A finger-tightened screw that fixes a sliding block on a flat arm, on a woodworking jig. It is undone and tightened each time the joint's fit is changed.

- Thread: M5, through the side of the block. The block's outer face is 14.9 mm from the arm's edge, on which the screw presses.
- It must press with about 400 N from finger torque of 0.4 N·m, and must never bottom on the block first.
- A router's flat base passes 5 mm above the screw's axis; with the block turned over, it passes on the other side.
- Damp, dusty workshop; no tools.
- 10,000 a year.

The router's base decides the head. With 5 mm above the axis, a wide thumb wheel is out, so I make the head slim and long: 9.5 mm across, which stays 0.25 mm below the base, and 20 mm long for two fingers and a thumb. Diamond knurling gives the grip that the small diameter lacks.

The shank is 16.5 mm long. When its tip presses on the arm, the head is still 1.6 mm off the block. A relief 2 mm long and 3.8 mm across lets the thread run out below the head. It is the weakest section, but it carries only the finger torque, since the head stays off the block: 0.4 N·m makes 37 MPa of shear there, which brass bears easily. The 400 N runs from the thread to the tip, whose flat is also 3.8 mm across; over 11.3 mm² that is only 35 MPa.

I choose free-cutting brass. It doesn't rust, and the whole screw is turned, threaded and knurled from bar in one chucking. Chamfers of 0.6 mm start the thread and take the sharp edges off the head.

The part in FreeCAD (millimetres):

```python
"""Thumbscrew. Origin under the head, which is diamond-knurled; the shank points to -z."""

import FreeCAD as App
import Part
from FreeCAD import Vector

M5 = 5
THUMB_D = 9.5
THUMB_HEAD = 20
THUMB_SHANK = 16.5
THUMB_BREAK = 0.6
THUMB_RELIEF = 2

profile = Part.makePolygon([
    Vector(0, 0, -THUMB_SHANK),
    Vector(M5 / 2 - THUMB_BREAK, 0, -THUMB_SHANK),
    Vector(M5 / 2, 0, -THUMB_SHANK + THUMB_BREAK),
    Vector(M5 / 2, 0, -THUMB_RELIEF),
    Vector(M5 / 2 - THUMB_BREAK, 0, -THUMB_RELIEF),  # thread relief
    Vector(M5 / 2 - THUMB_BREAK, 0, 0),
    Vector(THUMB_D / 2 - THUMB_BREAK, 0, 0),
    Vector(THUMB_D / 2, 0, THUMB_BREAK),
    Vector(THUMB_D / 2, 0, THUMB_HEAD - THUMB_BREAK),
    Vector(THUMB_D / 2 - THUMB_BREAK, 0, THUMB_HEAD),
    Vector(0, 0, THUMB_HEAD),
    Vector(0, 0, -THUMB_SHANK),
])

result = Part.Face(profile).revolve(Vector(0, 0, 0), Vector(0, 0, 1), 360)
Part.show(result)
```
